Furniture panels lie on a machine table made in three lengths, and this is the right-hand one; its top must be in one plane with the others, 20 mm above the frame. From the neighbouring length's edge and the frame's front, it rests on steel tubes at 0 to 80 and 300 to 380 mm depth, with M6 threads at 50, 445 and 840 mm along, in the middle of each tube; a post's foot, its corners rounded to 10 mm radius, stands from 895 to 1,015 mm along and 36 to 380 deep, and lifting stop plates pass at 416 mm depth. A clamp presses 1,178 N on an area of 70 × 144 mm between the tubes, wood chips fall on the surface all day, and 120 are needed a year.

Panels slide over this surface and mustn't be marked, and it has to be cut flat after fitting. Phenolic laminate does both: it is hard and smooth and skims easily. The outline is routed from 25 mm sheet, and all three lengths are then skimmed on the frame to 20 mm, so no step is left at the seams.

A 1 mm gap separates it from its neighbour and from the post's foot. The notch round that foot has an 8 mm inside radius. The back edge stops at 414 mm, clear of the stop plates.

Six M6 screws are countersunk 0.3 mm below the surface. Four grooves, 20 mm wide and 6 deep, run from front to back, so chips drop away and panels lie flat. If the whole 70 mm strip under a clamp were only 14 mm thick, the stress would be 44 N m / 2,290 mm³ = 19 MPa.

CAD program (build123d, mm):

```python
"""Right table.

x is measured from the middle of the whole table, so the neighbouring length's edge is at x = 505.
y = 0 is the frame's front, and z = 0 is the underside.
"""

import itertools
from collections import namedtuple
from build123d import *

UP = (0, 0, 1)
DOWN = (0, 0, -1)


def both(half, middle=0):
    return middle - half, middle + half


def row(first, pitch, count):
    return tuple(first + pitch * k for k in range(count))


def grid(*sizes):
    """Every point that the given coordinates make; each is one size or several."""
    return list(itertools.product(*[s if isinstance(s, (tuple, list)) else (s,) for s in sizes]))


def moved(points, x=0, y=0, z=0):
    return [(px + x, py + y, pz + z) for px, py, pz in points]


SHEET = 1.9
CLEAR = {3: 3.4, 4: 4.5, 5: 5.5, 6: 6.6, 8: 9, 10: 11}
SUNK = 0.3  # a countersunk head lies this far under the face
DOWEL_D = 6
BED_HALF = 1425
BED_LEFT = -1615
BED_DEPTH = 380
TUBE = 80
FRONT = -SHEET
FRONT_Y = TUBE / 2
REAR_Y = BED_DEPTH - TUBE / 2
TABLE_T = 20
TABLE_Y, TABLE_SEAM = (FRONT, 414), 1
BRIDGE_X = (BED_LEFT + BED_HALF) / 2
TABLE_MID_HALF, TABLE_END_HALF = 505, (BED_HALF - BED_LEFT) / 2
TABLE_END_SCREWS = (555, 950, 1345)
GROOVE_X, GROOVE_W, GROOVE_DEPTH = row(-1126, 268, 10), 20, 6  # chips drop into them, and the panel lies flat
SIDE_STOP = (30, 8)
SIDE_STOP_DOWEL_Y = (75, 375)
Actuator = namedtuple("Actuator", "bore stroke thick wide long rod guide_x screw rear side tool")
SIDE = Actuator(20, 75, 30, 80, 115, 10, 24, 4, [], grid(0, both(14.5), (-12, -32)), grid(0, both(12)))
POST_W = 120
POST_FOOT_Y = (36, BED_DEPTH)
BEAM_HALF = TABLE_END_HALF - POST_W
SIDE_X = -1092
FENCE = (30, 20)
FENCE_X = -222


def facing(point, way):
    return Plane(point, z_dir=way).location


def block(xs, ys, zs, mode=Mode.ADD):
    """A box between three pairs of limits."""
    with Locations((min(xs), min(ys), min(zs))):
        Box(abs(xs[1] - xs[0]), abs(ys[1] - ys[0]), abs(zs[1] - zs[0]), align=Align.MIN, mode=mode)


def bosses(points, way, d, length, mode=Mode.ADD):
    with Locations(*[facing(p, way) for p in points]):
        Cylinder(d / 2, length, align=(Align.CENTER, Align.CENTER, Align.MIN), mode=mode)


def holes(points, way, d, depth):
    bosses(points, way, d, depth, Mode.SUBTRACT)


def countersinks(points, way, m, depth):
    """Clearance holes for ISO 10642 screws."""
    holes(points, way, CLEAR[m], depth)
    mouth = 1.12 * m + SUNK
    with Locations(*[facing(p, way) for p in points]):
        Cone(mouth, 1, mouth - 1, align=(Align.CENTER, Align.CENTER, Align.MIN), mode=Mode.SUBTRACT)


DATUM_X = SIDE_X + FENCE_X + FENCE[0] / 2 + SIDE.stroke  # the face of a side stop, which only the left-hand length carries
SIDE_STOP_X = DATUM_X - SIDE_STOP[0] / 2
SIDE_STOP_SCREWS, SIDE_STOP_DOWELS = grid(0, (FRONT_Y, REAR_Y), 0), grid(0, SIDE_STOP_DOWEL_Y, 0)


def chip_grooves():
    for x in GROOVE_X:
        block(both(GROOVE_W / 2, x - BRIDGE_X), TABLE_Y, (TABLE_T - GROOVE_DEPTH, TABLE_T), Mode.SUBTRACT)


hand = 1

near, notch, far = TABLE_MID_HALF + TABLE_SEAM, BEAM_HALF - 1, TABLE_END_HALF
with BuildPart() as top:
    with BuildSketch() as outline:
        Polygon((near, TABLE_Y[0]), (far, TABLE_Y[0]), (far, POST_FOOT_Y[0] - 1), (notch, POST_FOOT_Y[0] - 1), (notch, TABLE_Y[1]), (near, TABLE_Y[1]), align=None)
        fillet(outline.vertices().sort_by_distance((notch, POST_FOOT_Y[0]))[0], 8)
    extrude(amount=TABLE_T)
    countersinks(grid(TABLE_END_SCREWS, (FRONT_Y, REAR_Y), TABLE_T), DOWN, 6, TABLE_T)
    if hand < 0:
        mirror(about=Plane.YZ, mode=Mode.REPLACE)
        holes(moved(SIDE_STOP_SCREWS, x=SIDE_STOP_X - BRIDGE_X), UP, CLEAR[6], TABLE_T)
        holes(moved(SIDE_STOP_DOWELS, x=SIDE_STOP_X - BRIDGE_X), UP, DOWEL_D, TABLE_T)
    chip_grooves()

result = top.part
```
